Two people carry a 47 kg battery module by a wire handle on each side. The wire alone is hard on the hand, so it needs a cover where it is held.

- The handle is round stainless wire, 8 mm in diameter, with a straight middle 84 mm long between two bends of 6 mm inner radius.
- The cover is fitted after the wire is bent, from one open end and round two bends.
- Each hand lifts 230 N.
- It must not slide or turn on the wire in use.
- The handle hangs in a pocket 22 mm deep; nothing may stand out of it.
- Indoor use at 0 to 45 °C.
- 44,000 a year.

The cover has to travel round two tight bends, which rules out a rigid sleeve. A rubber tube does it, and needs no mould: I saw it from extruded EPDM.

The bore is 7.2 mm. On the 8 mm wire it stretches by 0.8/7.2 = 11%, and that grip stops it from sliding or turning without glue.

Its length of 82 mm gives room for four fingers and leaves 1 mm at each end before the bends. The outside is 12 mm, which grows to about 12.5 mm once stretched and still hangs inside the pocket. Over this width the mean pressure on the hand is 230/(82 × 12.5) = 0.22 MPa, against 0.35 MPa on bare wire.

CAD program (CadQuery, mm):

```python
"""Handle grip."""

import cadquery as cq

GRIP_D, GRIP_BORE, GRIP_L = 12, 7.2, 82

result = (
    cq.Workplane("XZ")
    .circle(GRIP_D / 2)
    .circle(GRIP_BORE / 2)
    .extrude(GRIP_L / 2, both=True)
)
```
